A 3 mm fibre cord ends at a small plug, and this piece passes its pull into the plug's two-part housing: 90 N straight, or sideways at the piece's rear end. From the housing's rear face, forward, a round passage of 4.2 mm leads from 2.15 mm to a square pocket, 5.2 mm across, between 3.3 and 4.9 mm. Behind the passage, a copper tube of 3.9 mm bore, lying from 2 mm ahead of the rear face to 6 mm behind it, will be squeezed over the cord's aramid yarn and, at its back, over the jacket. Two loose 0.25 mm fibres must pass through the middle without being pinched or scraped. The cord must not twist in the housing. Count on 200,000 a year.

The cord's pull needs a stiff core to crimp on and a shoulder to bear on, and a zinc die casting gives both in one piece.

A flange 5 mm square and 1.4 mm thick fills the pocket. It cannot turn, and 90 N loads its rear face, less the passage and the rounded corners, at 90 / 8.15 = about 11 MPa, which is little for zinc. A 4 mm neck leads back to a 3.6 mm stem with three barbs for the yarn, leaving 0.15 mm a side inside the tube.

Behind that, a 2.5 mm spigot goes inside the jacket. It takes the squeeze there, so the fibres stay free. The sideways 90 N bends the stem most at its last barb groove: 90 × 6.25 / 3.34 = about 170 MPa, still under zinc's yield of about 210 MPa.

The bore widens from 1.2 to 1.7 mm, then flares to 3 mm at the front, so the fibres meet no sharp edge there. One pin forms it and draws out forward. At the rear, where the fibres come in from the jacket, a square edge on the 1.2 mm mouth can scrape them, so that edge has a 0.3 mm radius, cut after casting because the pin cannot form it. It opens the mouth to about 1.8 mm and leaves about 0.35 mm of the spigot's wall at the end face.

The part in CadQuery (millimetres):

```python
"""Anchor. x runs forward, from a zero 10 mm ahead of the housing's rear face; the housing parts at z = SEAM."""

import cadquery as cq

SEAM = 5  # also the height of the cord and the fibres
CORE_DRAFT = 2
FLANGE_X0, FLANGE_X1, FLANGE_W, ANCHOR_NECK_D = -6.6, -5.2, 5, 4
STEM_X0, STEM_X1, STEM_D, BARBS, BARB_PITCH, BARB_H = -12.5, -8, 3.6, 3, 1, 0.15
SPIGOT_X, SPIGOT_D = -16, 2.5  # goes inside the jacket, so that the crimp leaves the fibres free to slide
ANCHOR_BORE = [(SPIGOT_X, 1.2), (STEM_X1, 1.7), (FLANGE_X1, 3)]
MOUTH_R = 0.3  # keeps the bore's rear edge from scraping the fibres; cut after casting
RING_STEP = 1


def drafted(x0, x1, width, z0, z1, r, angle=CORE_DRAFT):
    """A boss that has its full size at z0 and narrows toward z1."""
    profile = cq.Sketch().rect(x1 - x0, width).vertices().fillet(r)
    return (
        cq.Workplane("XY", origin=((x0 + x1) / 2, 0, z0))
        .placeSketch(profile)
        .extrude(z1 - z0, taper=angle)
    )


def turned(profile, z=SEAM):
    """A solid about the cord's axis, from points (x, diameter)."""
    points = [(profile[0][0], 0), *[(x, d / 2) for x, d in profile], (profile[-1][0], 0)]
    return (
        cq.Workplane("XY", origin=(0, 0, z))
        .polyline(points)
        .close()
        .revolve(360, (0, 0, 0), (1, 0, 0))
    )


# Takes the cord's pull into the shells
barbs = [
    (STEM_X0 + 0.7 + k * BARB_PITCH + dx, d)
    for k in range(BARBS)
    for dx, d in ((0, STEM_D), (0.05, STEM_D - 2 * BARB_H), (0.6, STEM_D))
]
stem = turned([
    (SPIGOT_X, SPIGOT_D),
    (STEM_X0 - RING_STEP, SPIGOT_D + 0.15),
    (STEM_X0, STEM_D - 0.2),
    (STEM_X0 + 0.3, STEM_D),
    *barbs,
    (STEM_X1, STEM_D),
    (STEM_X1 + 0.5, ANCHOR_NECK_D),
    (FLANGE_X0 + 0.5, ANCHOR_NECK_D),
])
flange = drafted(FLANGE_X0, FLANGE_X1, FLANGE_W, SEAM, SEAM + FLANGE_W / 2, r=0.3)
flange = flange.mirror("XY", (0, 0, SEAM), union=True)

anchor = stem.union(flange).cut(turned(ANCHOR_BORE))

# The bore's mouth is the smaller circle of the rear face
result = anchor.faces("<X").edges(cq.selectors.RadiusNthSelector(0)).fillet(MOUTH_R)
```
